Seal the 37 mm wide top slot of a linear axis 740 mm long against falling chips while two carriages travel through it. Magnets 3 mm wide lie flush in the base's top at 21.5 mm each side of the centreline, and two M3 screws at each end stand 5 mm from the end and 15 mm each side. Inside each carriage the seal must rise 9 mm over ramps rounded to a 55 mm radius and lie flat again 63 mm from the carriage's centre, between pads 54 mm apart; with the axis open, those centres are 90 mm from each end. The carriages run at up to 500 mm/s, and 300 axes are built a year.

The magnets need a magnetic strip, and the ramps need one that springs back flat. Spring-temper 301 stainless does both and doesn't rust. It is cut flat from coil and gets no set; the two arches are elastic and travel with the carriages.

Thickness is settled by bending. Between ramp and base the strip turns back at a radius of 35, where 0.15 mm sees 193,000 × 0.15 / 70 = 414 MPa. At 0.3 mm it would be twice that on every pass. Fatigue life still has to be tested.

At 52 wide it covers both magnets, whose outer edges are 46 apart, and keeps 1 mm to the pads on each side.

The screw holes are slots, 5 long and 3.4 wide, so the strip can be drawn straight before it is clamped. Each arch keeps its shape as it moves, so the length between the clamps never changes.

The part in CadQuery (millimetres):

```python
"""Dust strip. Drawn as it lies with the sliders open; the two arches travel with them."""

import math
import cadquery as cq

LENGTH = 740
MIDDLE = LENGTH / 2
OPEN = 280  # from the middle to a slider's centre
SLIDER_X = (MIDDLE - OPEN, MIDDLE + OPEN)
CLEAR = {2.5: 2.9, 3: 3.4, 4: 4.5, 5: 5.5}
STRIP_W, STRIP_T, STRIP_SLOT = 52, 0.15, 5
ARCH_H, ARCH_FOOT, ARCH_R_FOOT, ARCH_R_CROWN, ARCH_ANGLE = 9, 63, 35, 55, math.radians(25)  # how it runs through a slider
ARCH_STRAIGHT = (ARCH_H - (ARCH_R_FOOT + ARCH_R_CROWN) * (1 - math.cos(ARCH_ANGLE))) / math.sin(ARCH_ANGLE)
ARCH_CROWN = ARCH_FOOT - (ARCH_R_FOOT + ARCH_R_CROWN) * math.sin(ARCH_ANGLE) - ARCH_STRAIGHT * math.cos(ARCH_ANGLE)
CLAMP_L = 10
CLAMP_SCREWS = [(CLAMP_L / 2, s * 15) for s in (1, -1)]


def strip_line(lift):
    """The arcs of the strip's underside (lift = 0) or top (lift = its thickness), each as three points (x, z); straights join them."""
    def crown(a):
        return ARCH_CROWN + (ARCH_R_CROWN + lift) * math.sin(a), ARCH_H - ARCH_R_CROWN + (ARCH_R_CROWN + lift) * math.cos(a)

    def foot(a):
        return ARCH_FOOT - (ARCH_R_FOOT - lift) * math.sin(a), ARCH_R_FOOT - (ARCH_R_FOOT - lift) * math.cos(a)

    down = [[crown(k * ARCH_ANGLE / 2) for k in (0, 1, 2)], [foot(k * ARCH_ANGLE / 2) for k in (2, 1, 0)]]
    up = [[(-x, z) for x, z in reversed(arc)] for arc in reversed(down)]
    return [[(centre + x, z) for x, z in arc] for centre in SLIDER_X for arc in up + down]


outline = cq.Workplane("XZ").moveTo(0, 0)
for start, middle, end in strip_line(0):
    outline = outline.lineTo(*start).threePointArc(middle, end)
outline = outline.lineTo(LENGTH, 0).lineTo(LENGTH, STRIP_T)
for end, middle, start in reversed(strip_line(STRIP_T)):
    outline = outline.lineTo(*start).threePointArc(middle, end)
strip = outline.lineTo(0, STRIP_T).close().extrude(STRIP_W / 2, both=True)

slots = (
    cq.Workplane("XY")
    .pushPoints([(at, y) for x, y in CLAMP_SCREWS for at in (x, LENGTH - x)])
    .slot2D(STRIP_SLOT, CLEAR[3])
    .extrude(1, both=True)
)

result = strip.cut(slots)
```
